A bail that snaps between two positions is driven by a compression spring, 4.8 mm outside and 3.2 mm inside, that would buckle on its own. This part carries the spring: it swings on a tapered plastic pin, about 2.3 mm thick where they meet, and passes between two 2.2 mm posts, 3.1 mm apart, on which the spring's other end bears. From pin to posts' centre line is 24.8 mm with the bail shut and 20.1 mm at the dead point, where the spring pushes with 27 N; the pocket is open to 5.4 mm beyond the posts. Damp gets in, and 100,000 are needed each year.

A flat shape does the whole job, so the guide is stamped from 0.7 mm stainless 304 and tumbled smooth.

The blade is 2.8 mm wide. It fits inside the 3.2 mm spring and slides between the posts with 0.15 mm on each side. Its tip lies 25.4 mm from the pin, so it still reaches past the posts' centre line with the bail shut, and runs 5.3 mm past it at the dead point, where 5.4 mm is free.

The head is 4.6 mm wide, which makes a shoulder for the spring's end coil 2.3 mm from the pin. Its 2.4 mm hole turns freely on the pin; 27 N there is 17 MPa. The metal round the hole is 1.1 mm wide, enough to punch cleanly in this thickness.

The part in OpenSCAD (millimetres):

```openscad
// Spring guide.

$fn = 96;

TOGGLE_SHOULDER = 2.3;
LINK_T = 0.7;

head_w = 4.6;
head_r = 2.2;     // rounded back of the head
stem_l = 25.4;
stem_w = 2.8;
corner_r = 0.3;
hole_r = 1.2;
eps = 0.01;

module head() {
    hull()
        for (s = [-1, 1]) {
            translate([TOGGLE_SHOULDER - corner_r, s * (head_w / 2 - corner_r)])
                circle(r = corner_r);
            translate([-TOGGLE_SHOULDER + head_r, s * (head_w / 2 - head_r)])
                circle(r = head_r);
        }
}

module stem() {
    hull() {
        translate([0, -stem_w / 2])
            square([stem_l - corner_r, stem_w]);
        for (s = [-1, 1])
            translate([stem_l - corner_r, s * (stem_w / 2 - corner_r)])
                circle(r = corner_r);
    }
}

module guide() {
    difference() {
        linear_extrude(height = LINK_T)
            union() {
                head();
                stem();
            }
        translate([0, 0, -eps])
            cylinder(r = hole_r, h = LINK_T + 2 * eps);
    }
}

guide();
```
